- One of two eyes by which a sprung wheel carrier swings on its pivot pin, under a 3-tonne indoor vehicle.
- Datum: the pin's axis. The carrier's end wall, of steel plate, is flat and stands 32 mm away. It reaches 95 mm above the axis and 115 mm below.
- On the other side the hull's wall stands 43 mm from the axis. The carrier swings 2° each way.
- The pin is 25 mm. It runs in a flanged bronze bush, 32 mm outside and 20 mm long with its 3.5 mm flange, which is 39 mm across and lies on the eye's outer face.
- The two eyes stand 121 mm apart, middle to middle, and their bores must line up.
- Load on one eye at peak wheel torque: 12 kN in any direction across the pin, 3 kN along it.
- 48 a year.

With 12 kN across the pin and a flat wall only 32 mm away, a plain plate eye does the job. It is laser-cut from 20 mm S355, which gives the bush its full seat and welds well.

The eye has a radius of 31 mm round the finished 32 mm bore. That leaves 15 mm of steel on each side: 12,000 / (2 × 15 × 20) = 20 MPa. It also stays 12 mm clear of the hull's wall.

Toward the carrier the outline widens to about 82 mm at the weld. Thrust along the pin bends the plate the weak way there: 3,000 × 32 / (82 × 20² / 6) = 18 MPa.

Welding would pull two finished bores out of line. The bores are therefore bored in line and reamed to 32 mm in a jig after welding, and then the bushes are pressed in. A hole cut at 32 mm would leave no metal for that, so the laser cuts it at 29 mm, which leaves 1.5 mm a side.

The part in CadQuery (millimetres):

```python
"""Rocker ear."""

import math
import cadquery as cq


def polar(radius, angle):
    return radius * math.cos(math.radians(angle)), radius * math.sin(math.radians(angle))


ROCKER_BACK = -173
PIVOT = (-205, 75)
BUSH_D = 32
LUG_T = 20

radius = 31
reach = ROCKER_BACK - PIVOT[0]
half = 50
hole = BUSH_D - 3  # leaves 1.5 a side, for boring in line and reaming to BUSH_D after welding

# The flanks are tangent to the eye and to a circle of radius half, 40 beyond the back edge
angle = math.degrees(math.acos((radius - half) / (reach + 40)))
x, y = polar(radius, angle)
edge = (radius**2 - reach * x) / y  # half the width at the back edge

result = (
    cq.Workplane("XY")
    .moveTo(reach, -edge)
    .lineTo(reach, edge)
    .lineTo(x, y)
    .threePointArc((-radius, 0), (x, -y))
    .close()
    .moveTo(0, 0)
    .circle(hole / 2)
    .extrude(LUG_T)
)
```
